For towing, a transporter carries bolt-on sockets, and this is the piece that joins one to the machine. Behind it is a pad of 292 × 210 mm with four tapped M16 holes at 232 × 160 mm. On its front stand two welded ribs, 12.7 mm thick, 50 mm high and 158 mm apart between centres, which run in the 160 mm direction and carry the crosspiece that the tug pulls on. Washers of 30 mm go under the bolt heads, and a socket wrench must reach them. The tug pulls straight out with up to 28 kN, near one end of the ribs. Eight are needed this year; they must come off if bent.

A flat plate does it, laser-cut from 15.88 mm S355 and welded to the ribs before it is bolted on.

At 280 × 204 mm it stays inside the pad, and each bolt has at least 22 mm to the nearest edge, more than the washer's 15. Between a washer and the rib's outer face there are 15 mm for the wrench.

The pull comes in at the ribs, 37 mm inside the bolts. Half of 28 kN bends the plate with 518 N m. Because the crosspiece sits near one end, I count only half the plate's width: 121 MPa. The holes are 17.5 mm, so a socket whose ribs have drawn the plate slightly in welding still goes on. Corners are rounded to 6 mm.

The model, in build123d:

```python
"""Socket base."""

from math import radians, sin, tan
from build123d import *

T5_8 = 15.88
CLEAR = {3: 3.4, 4: 4.5, 5: 5.5, 6: 6.6, 8: 9, 10: 11, 12: 13.5, 16: 17.5, 20: 22}
SIDES = (1, -1)
SOCKET = (280, 204)
SOCKET_BOLTS = (232, 160)


def corners(w, h):
    return [(a * w / 2, b * h / 2) for a in SIDES for b in SIDES]


def outline(points, plane=Plane.XY):
    """A face through corners (x, y) or (x, y, r): r > 0 rounds the corner, r < 0 chamfers it."""
    spots, runs = [Vector(p[0], p[1]) for p in points], []
    for k, point in enumerate(points):
        here, r = spots[k], point[2] if len(point) > 2 else 0
        back, on = (spots[k - 1] - here).normalized(), (spots[(k + 1) % len(spots)] - here).normalized()
        half = radians(back.get_angle(on)) / 2
        reach = r / tan(half) if r > 0 else -r
        crown = here + (back + on).normalized() * (r / sin(half) - r) if r > 0 else None
        runs.append((here + back * reach, crown, here + on * reach))
    edges = []
    for (start, crown, end), following in zip(runs, runs[1:] + runs[:1]):
        if (end - start).length > 1e-6:
            edges.append(Edge.make_three_point_arc(start, crown, end) if crown else Edge.make_line(start, end))
        if (following[0] - end).length > 1e-6:
            edges.append(Edge.make_line(end, following[0]))
    face = Face(Wire(edges))
    return plane * (face if face.normal_at().Z > 0 else -face)


def holes(d, points, plane=Plane.XY, depth=None):
    """Holes square to a plane: right through, or so deep into the piece behind it."""
    with Locations(*[plane.location * Pos(*p) for p in points]):
        Cylinder(d / 2, depth or 1000, align=(Align.CENTER, Align.CENTER, Align.MAX if depth else Align.CENTER), mode=Mode.SUBTRACT)


def flat_plate(size, t, r=0):
    with BuildPart() as plate:
        extrude(outline([(a * size[0] / 2, b * size[1] / 2, r) for a, b in ((1, 1), (-1, 1), (-1, -1), (1, -1))]), t)
    return plate.part


with BuildPart() as base:
    add(flat_plate(SOCKET, T5_8, 6))
    holes(CLEAR[16], corners(*SOCKET_BOLTS))

result = base.part
```
